The thrower on our robot turns on a flat ring bearing, and this part both drives it and carries its two side plates. Datum: centre of the bearing's inner ring, on its top face; x forward, in mm.

The ring has a 150 bore and M4 threads on radius 80, at 30 degrees either side of straight ahead and straight back. A pinion of module 1, 74 teeth, 20 degrees, 8 wide, runs 122 from the centre, from 1 to 9 above the face. The ratio should be about 2.3. Peak torque on the thrower is 5.2 N m.

The side plates' inner faces are 68 each side of the middle, lower edges 12 up, with M4 clearance holes 19 up at x -52 and -61. Their front ends are screwed to a guard, whose 8 mm foot stands on top of this part and is held by the two front screws. Balls up to 131 rise through the centre, then curve forward on a 105 radius about a cross axis at x 73, 79 up. One a year.

A centre distance of 122 with 74 teeth leaves 170 for the ring, a ratio of 2.3. At 85 mm radius the peak torque puts 61 N on the teeth. If one tooth takes it all at its tip, its root sees about 20 MPa over the pinion's 8 mm width, which PA12 bears.

The ring is 10 mm high, so its teeth overlap the pinion's at both edges. A 3 mm pilot of 149.6 mm centres it in the bearing, and a 144 mm bore leaves 6.5 mm round the largest ball.

Two lugs rise to 25 mm with their outer faces at 68, each with two 5 mm holes for melted-in M4 inserts. They reach out over the teeth, so they're undercut to keep clear of them. Their inner corners are hollowed along the ball's path. Powder printing makes these overhangs and the teeth in one piece without supports.

CAD program (FreeCAD, mm):

```python
"""Ring gear."""

import math
import FreeCAD as App
import Part
from FreeCAD import Vector

SIDES = (1, -1)  # left, right


def polar(radius, angle):
    return Vector(radius * math.cos(math.radians(angle)), radius * math.sin(math.radians(angle)), 0)


M4_CLEAR = 4.5
INSERT_D = 5
PRINT_PLAY = 0.2
DECK_TOP = 236
RACE_H = 9
RACE_STEP = 2
RACE_FOOT = 3
RACE_BORE = 150
RACE_Z = DECK_TOP + RACE_FOOT
RACE_INNER_R = 80
RACE_SCREW_ANGLE = 30
GEAR_Z = RACE_Z + RACE_STEP + RACE_H
MODULE = 1
RING_TEETH = 170
BACKLASH = 0.35
RING_H = 10
RING_BORE, RING_PILOT = 144, 3  # the balls' way through, and the length of the pilot in the bearing
RING_TOP = GEAR_Z + RING_H
RING_SCREWS = [(a * RACE_INNER_R * math.cos(math.radians(RACE_SCREW_ANGLE)), b * RACE_INNER_R * math.sin(math.radians(RACE_SCREW_ANGLE)))
               for a in SIDES for b in SIDES]
LUG_AT, LUG_PITCH, LUG_L, LUG_W, LUG_TOP = (-56.5, 269), 9, 21, 11, 275
SHOT_R, SHOT_ROOM = 105, 66  # the way of the squeezed ball's centre round the flywheel, and the room that a ball of 131 mm needs
LUG_SCREWS = [(LUG_AT[0] + s * LUG_PITCH / 2, LUG_AT[1]) for s in SIDES]
CHEEK_Y = 68
FLYWHEEL_AT = (73, 329)


def gear_shape(teeth):
    """Involute teeth of 20 degrees, one of them toward +x."""
    pitch = MODULE * teeth / 2
    base = pitch * math.cos(math.radians(20))

    def half_tooth(r):
        involute = lambda a: math.tan(a) - a
        return math.degrees((math.pi * MODULE - BACKLASH) / (4 * pitch) + involute(math.radians(20)) - involute(math.acos(base / r)))

    radii = (pitch - 1.25 * MODULE, pitch, pitch + 0.9 * MODULE)
    flanks = [[polar(r, 360 * k / teeth + s * half_tooth(r)) for r in radii[::-s]] for k in range(teeth) for s in (-1, 1)]
    edges = []
    for flank, following in zip(flanks, flanks[1:] + flanks[:1]):
        edges.append(Part.Arc(*flank).toShape())
        edges.append(Part.LineSegment(flank[-1], following[0]).toShape())
    return Part.Face(Part.Wire(edges))


def make_ring_gear():
    root = MODULE * (RING_TEETH / 2 - 1.25)

    # the cheeks are screwed to the lugs
    undercut = Part.makeCone(root - 0.5, root + 4 * RING_H, 2 * RING_H, Vector(0, 0, RING_H))  # clear of the teeth
    shot = Part.makeTorus(SHOT_R, SHOT_ROOM, Vector(FLYWHEEL_AT[0], 0, FLYWHEEL_AT[1] - GEAR_Z), Vector(0, 1, 0))
    lugs = []
    for s in SIDES:
        corner = Vector(LUG_AT[0] - LUG_L / 2, s * (CHEEK_Y - LUG_W / 2) - LUG_W / 2, RING_H)
        lug = Part.makeBox(LUG_L, LUG_W, LUG_TOP - RING_TOP, corner)
        lugs.append(lug.common(undercut).cut(shot))  # their inner corners clear the ball

    gear = gear_shape(RING_TEETH).extrude(Vector(0, 0, RING_H))
    pilot = Part.makeCylinder(RACE_BORE / 2 - PRINT_PLAY, RING_PILOT, Vector(0, 0, -RING_PILOT))  # pilot in the bearing
    gear = gear.fuse(pilot).removeSplitter()
    gear = gear.cut(Part.makeCylinder(RING_BORE / 2, RING_PILOT + RING_H, Vector(0, 0, -RING_PILOT)))
    gear = gear.cut(Part.makeCone(RING_BORE / 2, RACE_BORE / 2, 6, Vector(0, 0, RING_H - 6)))
    for x, y in RING_SCREWS:
        gear = gear.cut(Part.makeCylinder(M4_CLEAR / 2, RING_H, Vector(x, y, 0)))

    gear = gear.fuse(lugs).removeSplitter()
    for x, z in LUG_SCREWS:  # through both lugs
        gear = gear.cut(Part.makeCylinder(INSERT_D / 2, 2 * CHEEK_Y + 2, Vector(x, -CHEEK_Y - 1, z - GEAR_Z), Vector(0, 1, 0)))
    return gear


result = make_ring_gear()
Part.show(result)
```
